- A stub on a drone's rear fuselage that a removable tail panel plugs into.
- Datum: y outward along the tail from the fuselage's axis, x forward, z square to the tail. The tail rises at 37°.
- Joint plane at y 84; section there symmetric, 10% thick and made fuller toward a trailing edge of 3.2 mm, x -626 to -836.
- From the tail come: a spar, 8 mm, at x -748, reaching in to y 13; a pin, 4 mm, at x -646, 12 mm long; a three-pole plug, at x -664, with a nose of 10 x 4 mm, 5 mm long.
- The plug's socket, 12 x 6 mm and 9 mm deep, has a fixing lug, 4.2 mm wide, with its screw hole at x -660, 19 mm in from the joint.
- A snap arm, 12 mm wide, on the upper skin at x -696 reaches 26 mm in and is released by a finger.
- Inboard: the fuselage's skin, 108 mm wide at x -620 and 84 at x -740, then a tail cone. The cone has an 11 mm slot round the spar's axis, and the skin a 10 mm hole at x -664 for the socket's lead. An inner frame offers an 11.1 mm bore round the spar's axis, y 10 to 34.
- Load: 13 N, 150 mm outside the joint.
- 300 a year.

The 13 N make about 2 N m at the joint. That moment should reach the inner frame and not the skin, so a tube of 10.8 mm round the spar runs in to y = 10 and is bonded in the frame's bore. Round it stands a hollow shell with the tail's section and 1.4 mm walls, cut to the fuselage and the cone so that it glues down all round.

Sockets, a latch tunnel and curved seats in one thin piece are easy to sinter in nylon, and 300 a year don't justify a mould with that many cores.

The spar fits its hole with 0.3 mm of play. The pin's hole is a slot, 1 mm longer along the chord, because two printed pieces never agree exactly on the distance between spar and pin. The snap arm catches at the edge of a finger well, 16 x 20 mm. The plug's socket stops on a floor, and a sunk screw holds it by its lug, so it can be replaced.

CAD program (CadQuery, mm):

```python
"""Tail root left."""

import math

import cadquery as cq

IN = (0, -1, 0)
HULL = [
    (-740, 42, 129, 167, 213, 2.4), (-620, 54, 123, 160, 224, 2.6), (-450, 69, 117, 154, 241, 2.8), (-280, 82, 115, 153, 256, 3.0),
    (-100, 91, 113, 156, 270, 3.0), (50, 94, 112, 161, 278, 2.9), (150, 93, 113, 165, 276, 2.8), (250, 88, 117, 169, 265, 2.6),
    (330, 77, 123, 172, 247, 2.4), (390, 60, 133, 175, 223, 2.2), (430, 39, 149, 177, 201, 2.1), (453, 18, 165, 178, 187, 2.0),
    (462, 7, 173, 178, 182, 2.0), (464, 3, 176, 178, 180, 2.0),
]
WALL, LEAD_IN = 1.4, 0.4  # printed walls; chamfer at the mouth of a seat
SLIP = 0.3  # play in the tail's printed joint
TAPPING_CLEAR = 2.5
TAIL = [(30, -613, -835, 0, 0), (327, -684, -839, 0, 0)]
TAIL_FOIL = (0.1, 0)
EDGE = 3.2  # thickness of the trailing edge, as on the tail panel
THRUST_Z, TAIL_ANGLE, TAIL_JOINT = 172, 37, 84
TAIL_SPAR_X = -748
TAIL_SPAR_D = 8
TAIL_SPAR = (12, 300)
TAIL_PIN_X = -646
TAIL_PLUG_X = -664
TAIL_PLUG = (12, 6, 9)
TAIL_LUG = (4, 19, 4.4)
TAIL_LATCH_X = -696
LATCH_PLAY = 0.5
LATCH_WELL = (16, 20)
LATCH_SECTION = [(5, -1.65), (-13, -1.65), (-13, -0.5), (-22, -0.5), (-26, -2.2), (-26, -3.8), (2, -3.8), (3, -4.8), (3, -10.5), (5, -10.5)]  # out from the joint, above the skin
CONE = [(-740, 42.4, 128.6, 167, 213.4, 2.4), (-800, 36.5, 135, 170, 207.5, 2.2), (-854, 29, 143, THRUST_Z, 201, 2.0)]
TAIL_SOCKET_Y = (10, 34)


def block(x0, x1, y0, y1, z0, z1, plane="XY"):
    return cq.Workplane(plane).pushPoints([(x0, y0, z0)]).box(x1 - x0, y1 - y0, z1 - z0, centered=False)


def rod(x, y0, y1, d):
    """Along the span, at the height of the chord."""
    return cq.Workplane("XZ", origin=(x, y1, 0)).circle(d / 2).extrude(y1 - y0)


def post(x, y, z0, z1, d):
    return cq.Workplane("XY", origin=(x, y, z0)).circle(d / 2).extrude(z1 - z0)


def lead_in(mouth, inward, d):
    return cq.Solid.makeCone(d / 2 + LEAD_IN, d / 2, LEAD_IN, cq.Vector(*mouth), cq.Vector(*inward))


def cut(body, *tools):
    for tool in tools:
        body = body.cut(tool)
    return body


def running(steps):
    """The distance from the start to each mark."""
    marks = [0]
    for step in steps:
        marks.append(marks[-1] + step)
    return marks


def passed(marks, at):
    """How many of the rising marks lie at or before that place."""
    return sum(mark <= at for mark in marks)


def smooth(rows, parts):
    """Rows at those parts of the length, on curves that pass through the given ones and never overshoot them."""
    steps = [math.hypot(b[0] - a[0], max(abs(v - u) for u, v in zip(a[1:4], b[1:4]))) for a, b in zip(rows, rows[1:])]
    rates = [[(v - u) / h for u, v in zip(a, b)] for a, b, h in zip(rows, rows[1:], steps)]
    slopes = [rates[0], *([2 * p * q / (p + q) if p * q > 0 else 0 for p, q in zip(a, b)] for a, b in zip(rates, rates[1:])), rates[-1]]
    marks, out = running(steps), []
    for s in (marks[-1] * f for f in parts):
        k = min(passed(marks, s), len(steps)) - 1
        t, h = (s - marks[k]) / steps[k], steps[k]
        out.append([(1 + 2 * t) * (1 - t) ** 2 * a + t * (1 - t) ** 2 * h * p + t * t * (3 - 2 * t) * b + t * t * (t - 1) * h * q
                    for a, b, p, q in zip(rows[k], rows[k + 1], slopes[k], slopes[k + 1])])
    return out


def evenly(count):
    return [k / (count - 1) for k in range(count)]


def between(rows, at):
    """The row at that station, on a straight line between its neighbours."""
    k = min(max(passed([r[0] for r in rows], at), 1), len(rows) - 1)
    t = (at - rows[k - 1][0]) / (rows[k][0] - rows[k - 1][0])
    return [a + (b - a) * t for a, b in zip(rows[k - 1], rows[k])]


def round_section(x, half, belly, chine, back, full, crease=1.0):
    """A full back and a belly that meet at the widest line, in a chine if there is a crease."""
    edges = []
    for high, power, lean in ((back - chine, full, 0.04 * crease), (belly - chine, full + (2.3 - full) * crease, 0.5 * crease)):
        lean, turns = min(lean * abs(high), 0.3 * half), [k * math.pi / 400 for k in range(401)]
        rise = [math.sin(t) ** (2 / power) if 0 < k < 400 else 0 for k, t in enumerate(turns)]
        fine = [cq.Vector(x, (half - lean * r) * math.copysign(abs(math.cos(t)) ** (2 / power), math.cos(t)), chine + high * r) for t, r in zip(turns, rise)]
        run = running((b - a).Length for a, b in zip(fine, fine[1:]))
        spots = [(passed(run, s := run[-1] * k / 12) - 1, s) for k in range(1, 12)]
        points = [fine[0], *(fine[i] + (fine[i + 1] - fine[i]) * ((s - run[i]) / (run[i + 1] - run[i])) for i, s in spots), fine[-1]]
        ways = [cq.Vector(0, -lean, way * high).normalized() * (run[-1] / 12) for way in (1, -1)]
        edges.append(cq.Edge.makeSpline(points, tangents=ways, parameters=list(range(13)), scale=False))
    return cq.Wire.assembleEdges(edges)


def hull():
    """The fuselage's skin; its sections close up toward the nose."""
    rows = smooth(HULL, [0.25 * f + 0.75 * math.sin(f * math.pi / 2) for f in evenly(29)])
    return cq.Workplane(obj=cq.Solid.makeLoft([round_section(*row) for row in rows]))


def cowl():
    """The tail cone's skin, in which the chine runs out."""
    return cq.Workplane(obj=cq.Solid.makeLoft([round_section(*row, crease) for row, crease in zip(CONE, (1, 0.5, 0))]))


def to_tail(body):
    """From the fuselage's frame to the tail panel's."""
    return body.translate((0, 0, -THRUST_Z)).rotate((0, 0, 0), (1, 0, 0), -TAIL_ANGLE)


def foil_point(row, foil, part, side, lift=0.0):
    """x and z at that part of the chord, on the upper (1) or lower (-1) skin of a four-digit section."""
    _, front, rear, nose, tail = row
    chord, (thick, camber) = front - rear, foil
    half = 5 * thick * chord * (0.2969 * part ** 0.5 - 0.126 * part - 0.3516 * part ** 2 + 0.2843 * part ** 3 - 0.1036 * part ** 4)
    mean = camber * chord * (1 - ((part - 0.4) / (0.4 if part < 0.4 else 0.6)) ** 2)
    return front - part * chord, nose + (tail - nose) * part + mean + side * (half + EDGE / 2 * part ** 0.5 + lift)


def foil_section(row, foil):
    turns = [k / 12 for k in range(-12, 13)]
    points = [foil_point(row, foil, t * t, math.copysign(1, t)) for t in turns]
    skin = cq.Edge.makeSpline([cq.Vector(x, row[0], z) for x, z in points], parameters=turns)
    return cq.Wire.assembleEdges([skin, cq.Edge.makeLine(skin.endPoint(), skin.startPoint())])


def panel(rows, foil, start, end):
    return cq.Workplane(obj=cq.Solid.makeLoft([foil_section(between(rows, y), foil) for y in (start, end)], True))


def panel_room(rows, foil, start, end):
    """The hollow inside the skin."""
    def section(y):
        row = between(rows, y)
        upper, lower = (
            cq.Edge.makeSpline([cq.Vector(x, y, z) for x, z in (foil_point(row, foil, (0.12 + 0.83 * f) ** 2, side, -WALL) for f in evenly(12))])
            for side in (1, -1)
        )
        return cq.Wire.assembleEdges([
            upper, cq.Edge.makeLine(upper.endPoint(), lower.endPoint()),
            lower, cq.Edge.makeLine(lower.startPoint(), upper.startPoint()),
        ])
    return cq.Workplane(obj=cq.Solid.makeLoft([section(start), section(end)], True))


def latch_place(rows, foil, y, x):
    """On the upper skin at a joint: x outward along the span, z out of the skin."""
    row = between(rows, y)
    part = (row[1] - x) / (row[1] - row[2])
    (x0, z0), (x1, z1) = (foil_point(row, foil, part + step, 1) for step in (0.01, -0.01))
    return cq.Plane(origin=(x, y, foil_point(row, foil, part, 1)[1]), xDir=(0, 1, 0), normal=(z0 - z1, 0, x1 - x0))


TAIL_LATCH = latch_place(TAIL, TAIL_FOIL, TAIL_JOINT, TAIL_LATCH_X)
TAIL_SCREW = (TAIL_PLUG_X + TAIL_LUG[0], TAIL_JOINT - TAIL_LUG[1], 8.6)


def catch_housing(place):
    return block(-30, 0, -LATCH_WELL[1] / 2 - WALL, LATCH_WELL[1] / 2 + WALL, -8.6, 3, place)


def catch_cuts(place):
    """The tunnel that a latch slides into, and the finger well in which its button rises."""
    catch, (length, width) = LATCH_SECTION[1][0] + LATCH_PLAY, LATCH_WELL
    return [block(catch - length, 1, -6.3, 6.3, -7.2, -1.6, place), block(catch - length, catch, -width / 2, width / 2, -4, 3, place)]


def spar_boss(x, y0, y1, d):
    return [rod(x, y0, y1, d + 2 * WALL + 0.2), block(x - WALL / 2, x + WALL / 2, y0, y1, -30, 30)]


def tail_joint_bosses(y0, y1):
    x, z = (size / 2 + SLIP / 2 + WALL for size in TAIL_PLUG[:2])
    return [*spar_boss(TAIL_SPAR_X, y0, y1, TAIL_SPAR_D), *spar_boss(TAIL_PIN_X, TAIL_JOINT - 16, y1, 5),
            block(TAIL_PLUG_X - x, TAIL_PLUG_X + x, TAIL_JOINT - TAIL_PLUG[2] - 2, y1, -z, z)]


def tail_joint_holes(y0, y1):
    """The pin is bonded in the tail panel; in the root it has a slot along the chord, which takes up the two pieces' scatter. Plug and socket each stop on a floor."""
    slot = cq.Workplane("XZ", origin=(TAIL_PIN_X, TAIL_JOINT, 0)).slot2D(1 + 4 + SLIP, 4 + SLIP).extrude(14)
    (half_x, half_z), depth = (size / 2 + SLIP / 2 for size in TAIL_PLUG[:2]), TAIL_PLUG[2]
    return [rod(TAIL_SPAR_X, y0, y1, TAIL_SPAR_D + SLIP), slot,
            block(TAIL_PLUG_X - half_x, TAIL_PLUG_X + half_x, TAIL_JOINT - depth, y1, -half_z, half_z),
            block(TAIL_PLUG_X - 4.8, TAIL_PLUG_X + 2, TAIL_JOINT - depth - 3, y1, -2, 2)]


def make_tail_root_left():
    """Glued on the fuselage and the cone; its spar socket is bonded in the inner frame. A sunk screw holds the plug's socket by its lug."""
    (x, y, z), lug, half = TAIL_SCREW, TAIL_LUG[2] / 2 + SLIP / 2, TAIL_PLUG[1] / 2 + SLIP / 2
    room = cut(panel_room(TAIL, TAIL_FOIL, 20, TAIL_JOINT - WALL),
               catch_housing(TAIL_LATCH), *tail_joint_bosses(10, TAIL_JOINT), post(x, y, half, 20, 7.4))
    root = (
        panel(TAIL, TAIL_FOIL, 26, TAIL_JOINT)
        .cut(room)
        .cut(to_tail(hull()))
        .cut(to_tail(cowl()))
        .union(rod(TAIL_SPAR_X, TAIL_SOCKET_Y[0], 50, TAIL_SPAR_D + 2 * WALL))
    )
    root = cut(root, *tail_joint_holes(TAIL_SPAR[0], TAIL_JOINT + 1), *catch_cuts(TAIL_LATCH))
    return (
        root
        .cut(block(x - lug, x + lug, y, TAIL_JOINT, -half, half))
        .cut(post(x, y, z, z + 5, 4.6))
        .cut(post(x, y, z - 8, z, TAPPING_CLEAR))
        .cut(lead_in((TAIL_SPAR_X, TAIL_JOINT, 0), IN, TAIL_SPAR_D + SLIP))
        .cut(lead_in((TAIL_PIN_X, TAIL_JOINT, 0), IN, 4 + SLIP))
    )


result = make_tail_root_left()
```
